- Insulates the rear end of a 48 V motor's stator core from its coils, and carries the board that joins them.
- Datum: core's end face z = 0, shaft axis, one tooth at 0 degrees.
- Core: bore 46 mm; twelve teeth 6.5 mm wide; slots from radius 24.6 to 37.3 mm with 3 mm mouths; 2.5 mm holes at radius 41 mm, at 30 degrees and every quarter turn.
- Slot film, 0.25 mm thick, stands 1 mm out of the core.
- Wire is 1.5 mm over its enamel, laid by a needle. Coil heads reach z = 7.3. Both ends of each coil stand upright to z = 11, 36.4 mm along the tooth and 4.25 mm to either side.
- Board: underside at z = 8, 1.7 mm holes over the wire ends, 2.5 mm holes at radius 37.1 mm, at 120 and 270 degrees.
- Room: radius 39.8 mm, or 43.5 mm beside the core's holes.
- Winding at about 85 °C; 20,000 a year.

Twenty-four wire ends must meet twenty-four small holes, so this part has to hold them as well as insulate. I mould it in flame-retardant PA6 with 30% glass, in a two-plate tool with 0.5 degrees of draft.

Each tooth gets a rounded saddle 4.25 mm high, so the wire bends over a 3.25 mm radius and not over a steel edge. An inner guard, 6.5 mm high, keeps turns out of the bore. The outer wall rises to 8 mm, above the coil heads, and the board rests on it.

Forks on that wall have a gap of 1.45 mm at the top. They pinch the 1.5 mm wire as the needle draws it in, and hold it under its hole. Two pegs reach z = 12.7, above the wire ends, so the board finds them first; their uneven spacing allows one angle only, as long as the board's right face is up.

The slot openings clear the film by 0.3 mm and have a 0.4 mm lead-in. Four 2.2 mm pegs on ears locate the part on the core.

CAD program (build123d, mm):

```python
"""Lead insulator. The rear insulator: the needle draws each coil end into a fork on its wall, and two pegs centre and clock the connection board."""

import functools
import math
from build123d import *

lead_in = 0.4
slots, bore_d = 12, 46
needle_w, needle_play = 2.4, 0.3  # the winder's needle, which passes each slot from mouth to floor
tooth_w, slot_mouth = 6.5, needle_w + 2 * needle_play
slot_top, slot_floor, slot_top_r, slot_floor_r = 24.6, 37.3, 0.5, 1
peg_at = 41
peg_angle = 30
peg_d = 2.2
peg_long = 2.5
liner_t = 0.25
insulator_d, insulator_bore, insulator_t, insulator_high, insulator_draft = 78.8, 46.2, 1.3, 6.5, 0.5
liner_play = 0.3  # round each liner, in the insulators' openings
saddle_high, guard_w, guard_t, ear_w = 4.25, 8.2, 1.2, 4.4
wire_d, enamel = 1.4, 0.05  # one enamelled wire, 1.5 over all
wire_pitch = 1.52
coil_outer = 36.4
layer_y = [tooth_w / 2 + liner_t + enamel + wire_d / 2 + k * wire_pitch for k in (0, 1)]
fork_from, fork_to, fork_w, fork_gap = 35.8, 38.5, 4.8, wire_d + enamel  # a fork pinches each coil end upright under its hole in the board
ring_board_at = 8
board_peg_at, board_peg_angles, board_peg_high = 37.1, (120, 270), 4.7  # unevenly spaced, and taller than the coil ends
DOWN = (Align.CENTER, Align.CENTER, Align.MAX)


def turned(point, angle):
    """A point of the section, turned about the axis."""
    c, s = math.cos(math.radians(angle)), math.sin(math.radians(angle))
    return (point[0] * c - point[1] * s, point[0] * s + point[1] * c)


def fourfold(point):
    return [turned(point, 90 * k) for k in range(4)]


def lean(length, angle):
    return length * math.tan(math.radians(angle))


def cornered(corners):
    """A face through (x, y, radius) corners."""
    with BuildSketch() as face:
        Polygon(*[corner[:2] for corner in corners], align=None)
        for x, y, radius in corners:
            if radius:
                fillet(face.vertices().sort_by_distance((x, y, 0))[0], radius)
    return face.sketch


def drafted(outline, start, end, angle):
    """An outline drawn from z = start to end, its sides leaning in by the draft angle, or out if that is negative."""
    with BuildPart() as body:
        with BuildSketch(Plane.XY.offset(start)):
            add(outline)
        extrude(amount=end - start)
        draft([face for face in body.faces() if abs(face.normal_at().Z) < 0.01], Plane.XY.offset(start), angle if end > start else -angle)
    return body.part


def round_body(points, rounds=()):
    """A body of revolution through (r, z) points; rounds: (index of a point, radius)."""
    with BuildPart() as body:
        with BuildSketch(Plane.XZ) as section:
            Polygon(*points, align=None)
            for k, radius in rounds:
                fillet(section.vertices().sort_by_distance((*points[k], 0))[0], radius)
        revolve(axis=Axis.Z)
    return body.part


slot_pitch = 360 / slots
slot_angles = [slot_pitch * (k + 0.5) for k in range(slots)]
peg_holes = fourfold(turned((peg_at, 0), peg_angle))
board_pegs = [turned((board_peg_at, 0), angle) for angle in board_peg_angles]


def slot_half(x):
    """Half a slot's width at x from the axis, between parallel-sided teeth."""
    half = math.radians(slot_pitch / 2)
    return (x * math.sin(half) - tooth_w / 2) / math.cos(half)


def slot_corners(play=0):
    """(x, y, radius) round a slot that lies along +x, larger all round by play; its mouth runs on into the bore."""
    top, floor, mouth, flank = slot_top - play, slot_floor + play, slot_mouth / 2 + play, play / math.cos(math.radians(slot_pitch / 2))
    side = [(bore_d / 2 - 1, mouth, 0), (top, mouth, 0), (top, slot_half(top) + flank, slot_top_r + play), (floor, slot_half(floor) + flank, slot_floor_r + play)]
    return [(x, -y, r) for x, y, r in side] + side[::-1]


@functools.cache
def insulator_openings():
    """The room that an insulator leaves over each slot: play round the liner, and a lead-in for the liner's end."""
    with BuildPart() as opening:
        add(drafted(cornered(slot_corners(liner_play + lead_in)), 0, lead_in, 45))
        add(drafted(cornered(slot_corners(liner_play)), lead_in, insulator_high, insulator_draft))
    with BuildPart() as openings:
        with PolarLocations(0, slots, slot_angles[0]):
            add(opening.part)
    return openings.part


def arch(wide, high):
    with BuildSketch() as outline:
        SlotOverall(2 * high, wide, rotation=90)
        Rectangle(2 * wide, high, align=(Align.CENTER, Align.MAX), mode=Mode.SUBTRACT)
    return outline.sketch


def insulator(wall_high, *more):
    """Covers one end of the core: a rounded saddle and a guard on each tooth, and an outer wall."""
    outer, inner = insulator_d / 2, insulator_bore / 2
    root, slant = outer - insulator_t, lean(wall_high - insulator_t, insulator_draft)
    saddle_from, saddle_to = inner + guard_t / 2, outer - insulator_t / 2
    with BuildSketch() as guard:
        Circle(inner + guard_t)
        Circle(inner, mode=Mode.SUBTRACT)
        Rectangle(outer, guard_w, align=(Align.MIN, Align.CENTER), mode=Mode.INTERSECT)
    with BuildPart() as tooth:
        extrude(Plane.YZ.offset(saddle_from) * arch(tooth_w, saddle_high), amount=saddle_to - saddle_from, dir=(1, 0, 0))
        add(drafted(guard.sketch, insulator_t, insulator_high, insulator_draft))
    with BuildPart() as hollow:
        extrude(Plane.YZ.offset(slot_top + 0.5) * arch(tooth_w - 2 * (liner_play + insulator_t), saddle_high - insulator_t), amount=slot_floor - slot_top, dir=(1, 0, 0))
    with BuildPart() as body:
        with BuildSketch():
            Circle(outer)
            with PolarLocations(outer, 4, peg_angle):  # ears for the pegs
                SlotCenterToCenter(2 * (peg_at - outer), ear_w)
            Circle(inner, mode=Mode.SUBTRACT)
        extrude(amount=insulator_t, dir=(0, 0, 1))
        add(round_body([(outer, insulator_t), (outer - slant, wall_high), (root + slant, wall_high), (root, insulator_t)]))
        with PolarLocations(0, slots):
            add(tooth.part)
        for feature in more:
            add(feature)
        with PolarLocations(0, slots):
            add(hollow.part, mode=Mode.SUBTRACT)
        add(insulator_openings(), mode=Mode.SUBTRACT)
        with Locations(*peg_holes):
            Cone(peg_d / 2 - 0.15, peg_d / 2, peg_long, align=DOWN)
    return body.part


long, middle = fork_to - fork_from, (fork_from + fork_to) / 2
with BuildSketch() as fork:
    with Locations((middle, layer_y[0])):
        Rectangle(long, fork_w)
    with Locations((coil_outer - long / 2, layer_y[0])):
        SlotCenterToCenter(long, fork_gap, mode=Mode.SUBTRACT)
    fillet(fork.vertices().group_by(Axis.X)[0], lead_in)
with BuildPart() as forks:
    with PolarLocations(0, slots), GridLocations(0, 2 * layer_y[0], 1, 2), Locations((0, -layer_y[0])):
        add(drafted(fork.sketch, ring_board_at, insulator_t, -insulator_draft))
with BuildSketch() as post:
    with Locations((middle, 0)):
        Rectangle(long, fork_w)
top = ring_board_at + board_peg_high
with BuildPart() as pegs:
    with Locations(*[Rot(Z=angle) for angle in board_peg_angles]):
        add(drafted(post.sketch, ring_board_at, insulator_t, -insulator_draft))
    with Locations(*board_pegs):
        add(round_body([(0, ring_board_at), (peg_d / 2, ring_board_at), (peg_d / 2 - lean(board_peg_high, insulator_draft), top - 1), (peg_d / 4, top), (0, top)]))

result = insulator(ring_board_at, forks.part, pegs.part)
```
